A welding arm hangs from this part under a boom. We build 60 a year, for dusty shops.

Datum: the boom's mounting face and the arm's first axis; heights are below it, x points outward. The boom offers four M16 threads on a 256 square, 10 mm dowels at (95, −140) and (−95, 140), and a 130 cable opening.

The first joint's reducer bolts on from below: output face at 130, 170 across, centred over 4 mm, nine M12 threads on a 130 circle. Its grease comes up by an 8 mm way, 50 from the axis and 20° from x toward y, and needs an outlet that an M12 plug closes. A 70 mm cable sleeve, bore 65, is pressed in on the axis. Cover the reducer; the turning part has a ring of radius 130 and a disc at 193.

At x = −232 a connector panel, 190 × 170, centred at 93, has screws on 176 × 150 and plugs filling 151 × 112. A 20 mm stop pin at x = −187 reaches down to 215 and takes 11 kN. The earth lug needs an M6 thread in the cable room. The first axis's pointer sits outside, also at 20°, on two M4 screws centred at 176, one 10 above the other.

Loads: 1.9 kN hanging, up to 2.7 kN m bending, 2.1 kN m twist.

Barrel, flange, cable room and connector box meet here, so I cast them in one piece. Ductile iron takes the stop's blows and the threads, and at 60 a year a sand mould with one core suits it. The core opens to the mounting face and to the panel, so it is well supported.

A square foot, 316 wide and 20 thick, carries the boom screws. Below it a barrel of 150 radius with 15 mm walls leads to a 20 mm deck, where nine M12 screws hold the reducer. Under the deck the wall runs on as a skirt to 189, about 8 mm thick at its edge. It covers the reducer and stays 4 mm above the turning disc.

The sleeve is pressed 16 mm deep against a 4 mm shoulder. The box's side walls are over 20 mm thick so that the panel's M5 threads fit in them, and its 22 mm floor grips the stop pin.

All main faces are milled from three sides. Six 8 mm holes in the deck also hold the casting on the mill's plate.

The model, in build123d:

```python
"""Base."""

import math
from functools import cache
from typing import NamedTuple
from build123d import *

UP = (0, 0, 1)
DOWN = (0, 0, -1)
AHEAD = (1, 0, 0)
BACK = (-1, 0, 0)
FAR = (0, 1, 0)
ON = (Align.CENTER, Align.CENTER, Align.MIN)
PITCH = {3: 0.5, 4: 0.7, 5: 0.8, 6: 1, 8: 1.25, 10: 1.5, 12: 1.75, 16: 2, 20: 2.5}
TAP_DRILL = {3: 2.5, 4: 3.3, 5: 4.2, 6: 5, 8: 6.8, 10: 8.5, 12: 10.2, 16: 14, 20: 17.5}
CLEARANCE = {3: 3.4, 4: 4.5, 5: 5.5, 6: 6.6, 8: 9, 10: 11, 12: 13.5, 16: 17.5, 20: 22}
HEAD = {3: 5.5, 4: 7, 5: 8.5, 6: 10, 8: 13, 10: 16, 12: 18, 16: 24, 20: 30}  # ISO 4762
SUNK_HEAD = 2.24  # ISO 10642, times the thread
DRILL_POINT = 118
LEAD_IN = 0.6
DRAFT, BLEND = 1.5, 3
STOCK = 3  # on the machined faces of castings
SEALANT = 0.3  # under the heads of plugs in cast faces


class Bolts(NamedTuple):
    """A circle of screws."""
    size: int
    circle: float
    count: int
    start: float = 0


class Cycloid(NamedTuple):
    """A cycloidal reducer; its flange seats on z = 0, its output face looks up."""
    outside: float
    spigot: float
    spigot_h: float
    flange: float
    carrier: float
    output: float
    bore: float
    case_bolts: Bolts
    output_bolts: Bolts
    ratio: float
    grams: float
    sold_as: str


EARTH_SCREW = 6
CYCLOID_1 = Cycloid(250, 199, 26, 24, 170, 47, 72, Bolts(12, 228, 8, 22.5), Bolts(12, 130, 9), 36.75, 19500, "hollow cycloidal reducer 100C with centre gear set, 118 to 1, 980 N m")
RECESS = 4  # every reducer's output is centred in a recess this deep
GREASE_WAY = 8  # from the reducer up into the deck, to the outlet
BASE_R, BASE_H, BASE_WALL = 150, 189, 13
BASE_BAND, BASE_RIB = (24, 2.5), (40, 158)  # the step above the skirt's edge; the width and the front of the rib
POINTER_ANGLE = 20
POINTER_SCREWS = 10
J1_OUTLET_R, J1_OUTLET_Z = 50, -120  # grease leaves above the reducer, through the deck
STOP_PIN = (20, 55)
STOP_PIN_X = -187
STOP_HOLE_UNDER = 0.03
BASE_FOOT, BASE_FOOT_T, BASE_SCREWS, BASE_DOWELS = 316, 20, 256, [(95, -140), (-95, 140)]
DECK_TOP, DECK_UNDER = -110, -130
DECK_VENTS = Bolts(8, 210, 6, 30)  # they also screw it to the mill's plate
BOX_X, BOX_W, BOX_H, BOX_WALL = -232, 200, 182, 21
PANEL, PANEL_Z, PANEL_SCREWS = (190, 170, 6), -93, (176, 150)
J1_SLEEVE = (70, 65)
SLEEVE_SEAT = 16
TURRET_RING_R = 130


class Cut(NamedTuple):
    """Like holes or a pocket, from their mouths at spots, against the direction out."""
    kind: str
    spots: list
    out: tuple
    d: float
    depth: float
    through: bool = False
    sink: float = 0
    washer: float = 0


def tapped(spots, out, size, depth, through=False):
    return Cut("tap", spots, out, size, depth, through)


def clear(spots, out, size, depth):
    return Cut("drill", spots, out, CLEARANCE[size], depth, True)


def drilled(spots, out, d, depth, through=True):
    return Cut("drill", spots, out, d, depth, through)


def reamed(spots, out, d, depth, through=False):
    return Cut("ream", spots, out, d, depth, through)


def seat(spot, out, d, depth, through=False):
    """A bore that fits, with its lead-in."""
    return Cut("seat", [spot], out, d, depth, through)


def pocket(spot, out, d, depth, through=False, to=None):
    """Round, or a slot if it runs on to a second spot."""
    return Cut("pocket", [spot, to] if to else [spot], out, d, depth, through)


def spot_face(spot, out, d, stock, to=None):
    """Clears what stands up to stock above a face."""
    return pocket(moved([spot], out, stock)[0], out, d, stock, to=to and moved([to], out, stock)[0])


def facing(spot, out):
    """The plane at spot that looks along out."""
    return Plane(spot, x_dir=FAR if abs(Vector(out).X) > 0.999 else Vector(AHEAD).project_to_plane(Plane((0, 0, 0), z_dir=out)), z_dir=out)


def moved(spots, way, by):
    return [tuple(Vector(spot) + Vector(way) * by) for spot in spots]


def polar(radius, angle):
    return radius * math.cos(math.radians(angle)), radius * math.sin(math.radians(angle))


def circle_of(bolts, place):
    """The spots of a circle of screws about the z of a plane or location."""
    place = place.location if isinstance(place, Plane) else place
    return [tuple((place * Pos(*polar(bolts.circle / 2, bolts.start + k * 360 / bolts.count))).position) for k in range(bolts.count)]


def corners(span, z=0, at=(0, 0)):
    return [(at[0] + i * span[0] / 2, at[1] + j * span[1] / 2, z) for i in (-1, 1) for j in (-1, 1)]


def row(count, pitch):
    return [(k - (count - 1) / 2) * pitch for k in range(count)]


def on_plane(plane, spots):
    return [tuple(plane.from_local_coords(spot)) for spot in spots]


def counterbore_d(feature):
    return max(HEAD[feature.d], feature.washer) + (1 if feature.d < 10 else 2)


def drilled_depth(feature):
    """How far the drill's full diameter goes under a blind thread or reamed hole."""
    return feature.depth + {"tap": 2 * PITCH.get(feature.d, 0), "ream": 1}.get(feature.kind, 0)


def first_drill(feature):
    if feature.kind == "tap":
        return TAP_DRILL[feature.d]
    if feature.kind == "ream":
        return round(feature.d, 1) - (0.2 if feature.d <= 13 else 0.5)
    return feature.d if feature.kind == "drill" else CLEARANCE[feature.d]


def turned(outline):
    """The solid of an outline (radius, z) about z."""
    with BuildPart() as solid:
        with BuildSketch(Plane.XZ) as section:
            Polygon(*outline, align=None)
        revolve(section.sketch, Axis.Z)
    return solid.part


def hole_outline(feature):
    radius, deep = feature.d / 2, -feature.depth
    if feature.kind == "seat":
        return [(0, 0), (radius + LEAD_IN, 0), (radius, -LEAD_IN), (radius, deep), (0, deep)]
    if feature.kind == "pocket":
        return [(0, 0), (radius, 0), (radius, deep), (0, deep)]
    drill = first_drill(feature) / 2
    if feature.kind == "counterbore":
        wide = counterbore_d(feature) / 2
        return [(0, 0), (wide, 0), (wide, -feature.sink), (drill, -feature.sink), (drill, deep), (0, deep)]
    if feature.kind == "countersink":
        wide = round(SUNK_HEAD * feature.d, 1) / 2
        return [(0, 0), (wide, 0), (drill, drill - wide), (drill, deep), (0, deep)]
    if feature.through:
        return [(0, 0), (radius, 0), (radius, deep), (0, deep)]
    end = -drilled_depth(feature)
    under = [(drill, deep), (drill, end)] if feature.kind != "drill" else []
    return [(0, 0), (radius, 0), (radius, deep), *under, (0, end - drill / math.tan(math.radians(DRILL_POINT / 2)))]


def slot_between(a, b, width, plane=Plane.XY):
    a, b = Vector(a), Vector(b)
    with BuildSketch(plane) as slot:
        SlotCenterPoint((a + b) / 2, b, width)
    return slot.sketch


def cutters(feature):
    if feature.kind == "pocket" and len(feature.spots) == 2:
        plane = facing(feature.spots[0], feature.out)
        end = plane.to_local_coords(Vector(feature.spots[1]))
        return [Solid.extrude(slot_between((0, 0), (end.X, end.Y), feature.d, plane).face(), plane.z_dir * -feature.depth)]
    tool = turned(hole_outline(feature))
    return [facing(spot, feature.out).location * tool for spot in feature.spots]


def machine(*features):
    """Takes holes and pockets out of the part that is being built."""
    if features:
        add([cutter for feature in features for cutter in cutters(feature)], mode=Mode.SUBTRACT)


def drafted(outline, height, edge=0):
    """Rises from a sketch with the foundry's draft; its far edge is rounded."""
    face = outline.faces()[0]
    way = face.normal_at() * math.copysign(1, height)
    with BuildPart() as solid:
        extrude(face if height > 0 else -face, abs(height), taper=DRAFT)
        if edge:
            fillet(solid.faces().sort_by(Axis((0, 0, 0), way))[-1].edges(), edge)
    return solid.part


def barrel(spot, way, radius, height, edge=0):
    """A round boss with draft."""
    with BuildPart() as boss:
        with Locations(facing(spot, way)):
            Cone(radius, drafted_radius(radius, height), height, align=ON)
        if edge:
            fillet(boss.faces().sort_by(Axis((0, 0, 0), way))[-1].edges(), edge)
    return boss.part


def blend(body, radius=BLEND):
    """Rounds the inside corners where the last feature meets the rest of a casting."""
    fillet(body.edges(Select.NEW), radius)


def drafted_radius(radius, height):
    """Of a cast barrel, so far from the parting."""
    return radius - abs(height) * math.tan(math.radians(DRAFT))


PANEL_PLANE = facing((BOX_X, 0, PANEL_Z), BACK)
BASE_FOOT_HOLES = clear(corners((BASE_SCREWS, BASE_SCREWS)), UP, 16, BASE_FOOT_T)
BASE_DOWEL_HOLES = reamed([(x, y, 0) for x, y in BASE_DOWELS], UP, 10, 12)
BASE_DECK_FACE = spot_face((0, 0, DECK_TOP), UP, CYCLOID_1.output_bolts.circle + 60, STOCK)
BASE_DECK_HOLES = clear(circle_of(CYCLOID_1.output_bolts, Pos(0, 0, DECK_TOP)), UP, 12, DECK_TOP - DECK_UNDER)
BASE_EARTH_HOLE = tapped([(-CYCLOID_1.output_bolts.circle / 2, 0, DECK_TOP)], UP, EARTH_SCREW, 12)
BASE_VENT_HOLES = drilled(circle_of(DECK_VENTS, Pos(0, 0, DECK_TOP + STOCK)), UP, DECK_VENTS.size, DECK_TOP + STOCK - DECK_UNDER + RECESS)
BASE_PILOT = seat((0, 0, DECK_UNDER - RECESS), DOWN, CYCLOID_1.carrier, RECESS)
BASE_SLEEVE_SEAT = seat((0, 0, DECK_UNDER), DOWN, J1_SLEEVE[0], SLEEVE_SEAT)
BASE_BORE = pocket((0, 0, DECK_UNDER), DOWN, J1_SLEEVE[1], DECK_TOP - DECK_UNDER, True)
POINTER_WAY = (*polar(1, POINTER_ANGLE), 0)
BASE_OUTLET_SPOT = (*polar(drafted_radius(BASE_R, J1_OUTLET_Z + BASE_FOOT_T) + SEALANT, POINTER_ANGLE), J1_OUTLET_Z)
BASE_OUTLET = [tapped([BASE_OUTLET_SPOT], POINTER_WAY, 12, 16), drilled([BASE_OUTLET_SPOT], POINTER_WAY, 10.2, BASE_R - J1_OUTLET_R - 3, False)]
BASE_OUTLET_RISER = drilled([(*polar(J1_OUTLET_R, POINTER_ANGLE), DECK_UNDER)], DOWN, GREASE_WAY, J1_OUTLET_Z - DECK_UNDER, False)
POINTER_Z = BASE_BAND[0] / 2 - BASE_H + 1
POINTER_SEAT = Plane(Rot(0, 0, POINTER_ANGLE) * Pos(drafted_radius(BASE_R - BASE_BAND[1], POINTER_Z + BASE_FOOT_T), 0, POINTER_Z) * Rot(0, DRAFT, 0) * Plane.YZ.location)
BASE_POINTER_HOLES = tapped(on_plane(POINTER_SEAT, [(0, y, 0) for y in row(2, POINTER_SCREWS)]), tuple(POINTER_SEAT.z_dir), 4, 9, True)
BOX_FLOOR = PANEL_Z - PANEL[1] / 2 + 18
BASE_PIN_HOLE = reamed([(STOP_PIN_X, 0, -BOX_H)], DOWN, STOP_PIN[0] - STOP_HOLE_UNDER, BOX_FLOOR + BOX_H, True)
BASE_PANEL_HOLES = tapped(on_plane(PANEL_PLANE, corners(PANEL_SCREWS)), BACK, 5, 12)


@cache
def base_outside():
    """Barrel, square foot and connector box; the mould parts under the foot."""
    parting = Plane.XY.offset(-BASE_FOOT_T)
    box_end = BOX_X - 2 * STOCK + 0.2
    with BuildPart() as body:
        with BuildSketch(parting, mode=Mode.PRIVATE) as box:
            with Locations((box_end / 2, 0)):
                RectangleRounded(-box_end, BOX_W + 8, 8)
        with BuildSketch(parting, mode=Mode.PRIVATE) as foot:
            RectangleRounded(BASE_FOOT, BASE_FOOT, 30)
        add(drafted(foot.sketch, BASE_FOOT_T + STOCK))
        add(drafted(box.sketch, BASE_FOOT_T + STOCK))
        add(drafted(box.sketch, BASE_FOOT_T - BOX_H, 3))
        add(barrel(parting.origin, DOWN, BASE_R, BASE_H - BASE_BAND[0] - BASE_FOOT_T))
        blend(body, 5)
        add(barrel(parting.origin, DOWN, BASE_R - BASE_BAND[1], BASE_H - BASE_FOOT_T, 3))
        with BuildSketch(parting, mode=Mode.PRIVATE) as rib:
            with Locations((BASE_RIB[1] - 0.5, 0)):
                RectangleRounded(30, BASE_RIB[0] + 6, 6, align=(Align.MAX, Align.CENTER))
        add(drafted(rib.sketch, BASE_FOOT_T + BASE_BAND[0] + 6 - BASE_H))
        blend(body)
        add(barrel((0, 0, -BASE_H), UP, TURRET_RING_R + 5, BASE_H + DECK_UNDER - RECESS, 4), mode=Mode.SUBTRACT)  # skirt over the reducer
    return body.part


@cache
def base_core():
    """The room above the deck and in the box, open to the mounting face and to the panel"""
    inside = BASE_R - BASE_WALL - 2
    with BuildPart() as core:
        add(barrel((0, 0, -BASE_FOOT_T), UP, inside, 60))
        add(barrel((0, 0, -BASE_FOOT_T), DOWN, inside, -DECK_TOP - BASE_FOOT_T - STOCK, 6))
        with BuildSketch(PANEL_PLANE.offset(20)):
            RectangleRounded(BOX_W - 2 * BOX_WALL, 2 * (PANEL_Z - BOX_FLOOR), 10)
        extrude(amount=BOX_X - 20 + BASE_R + 2)
        with BuildSketch(facing((-BASE_R - 5, 0, (DECK_TOP - BASE_FOOT_T) / 2), BACK)):
            RectangleRounded(BOX_W - 2 * BOX_WALL - 20, 66, 10)
        extrude(amount=-50)
    return core.part


with BuildPart() as base:
    add(base_outside())
    add(base_core(), mode=Mode.SUBTRACT)
    split(bisect_by=Plane.XY, keep=Keep.BOTTOM)
    split(bisect_by=PANEL_PLANE, keep=Keep.BOTTOM)
    machine(BASE_FOOT_HOLES, BASE_DOWEL_HOLES, BASE_DECK_FACE, BASE_DECK_HOLES, BASE_EARTH_HOLE, BASE_VENT_HOLES, BASE_PILOT, BASE_SLEEVE_SEAT, BASE_BORE, BASE_PANEL_HOLES)
    machine(*BASE_OUTLET, BASE_OUTLET_RISER, BASE_POINTER_HOLES, BASE_PIN_HOLE)

result = base.part
```
